Where the encoder cable leaves a motor's plastic cover, a small block must press a rubber grommet round it and keep water out to IP44.

Take the cover's flat as datum, heights outward. The flat is a shallow recess of 12.4 × 28.4 mm with the cable at its centre. Two pilot holes, 1.75 mm and 6.2 deep, lie 10 mm either side of the cable along the long direction. They take 2.2 × 9.5 mm thread-forming screws with 4.2 mm heads, 1.8 mm high. The grommet is 9.4 × 13.6 mm with rounded corners and 5.2 mm high when free; it should be squeezed to 4.5. The cable is 6.5 mm thick and bends away outside. A pull on it is taken elsewhere.

The cover reaches 80 °C. Yearly need: 20,000.

The screws press on this block for years at up to 80 °C, so it gets a stiff, flame-rated PBT-GF30, injection-moulded and parted at the foot.

The foot is 12 × 28 mm and drops into the recess. Its pocket, 10.4 × 14.4 mm and 4.5 mm deep, squeezes the 5.2 mm grommet by the 0.7 mm asked for once the foot meets the flat, so that the squeeze doesn't depend on the screwdriver. Rubber changes its shape but hardly its volume, and the grommet's 475 mm³ or so find 500 mm³ round the cable. A closer pocket of 9.8 × 14 mm would give them only 445 mm³, which could hold the foot 0.3 mm off the flat. The wall on the long sides is 0.8 mm, and a 2.5 mm roof presses on the rubber.

The cable passes the roof through a 7.2 mm hole, with 0.35 mm round it. The cable bends over the hole's outer edge, which is rounded to R1: a sharp one could chafe the jacket.

The block is 7 mm high. Screw heads sit 3 mm deep in 4.4 mm seats, below the surface, and the screws then reach 5.5 mm into the 6.2 mm pilot holes. The sides lean in by 1° for the mould, and R0.7 rounds the outer edge.

The model, in CadQuery:

```python
"""Encoder outlet."""

import math
import cadquery as cq

CLEAR = {2: 2.4, 2.5: 2.7, 3: 3.4}
SIGNAL = dict(at=122.5, face=29.1, size=(12, 28, 7), screws=(0, 10), sunk=3, row=0, leads=1, pitch=0, d=6.5, pocket=(10.4, 14.4, 4.5), wall=0.8, nose=1.5)  # the pocket has room for all the rubber when squeezed
OUTLET_R = 1.2
OUTLET_EDGE_R = 0.7
LEAD_EDGE_R = 1  # the cable bends over it
OUTLET_SEAT_D = 4.4


def rounded_block(length, width, height, r):
    """A block with rounded corners, its walls leaning in by 1 degree."""
    outline = cq.Sketch().rect(length, width).vertices().fillet(r)
    return cq.Workplane("XY").placeSketch(outline).extrude(height, taper=1)


def cored_hole(mouth, d, depth, angle, facing=-1):
    """A hole that a die's pin forms, from its mouth toward -Z, or +Z if facing is 1."""
    end_r = d / 2 - depth * math.tan(math.radians(angle))
    return cq.Solid.makeCone(d / 2, end_r, depth, cq.Vector(*mouth), cq.Vector(0, 0, facing))


def grommet_pocket(outlet, play=0):
    length, width, depth = outlet["pocket"]
    return rounded_block(length - play, width - play, depth, 2).translate((outlet["row"], 0, 0))


outlet = SIGNAL

length, width, height = outlet["size"]
depth, (along, across) = outlet["pocket"][2], outlet["screws"]
screws = [(along, across), (along, -across)]

part = rounded_block(length, width, height, OUTLET_R).faces(">Z").edges().fillet(OUTLET_EDGE_R)
part = part.cut(grommet_pocket(outlet))
part = part.cut(cored_hole((outlet["row"], 0, height), outlet["d"] + 2 * 0.35, height - depth, 1))
part = part.faces(">Z").edges(cq.selectors.RadiusNthSelector(-1)).fillet(LEAD_EDGE_R)

seats = (
    cq.Workplane("XY", origin=(0, 0, height - outlet["sunk"]))
    .pushPoints(screws)
    .circle(OUTLET_SEAT_D / 2)
    .extrude(outlet["sunk"])
)
part = part.cut(seats)
for x, y in screws:
    part = part.cut(cored_hole((x, y, 0), CLEAR[2] + 0.2, height, 0.7, facing=1))

result = part
```
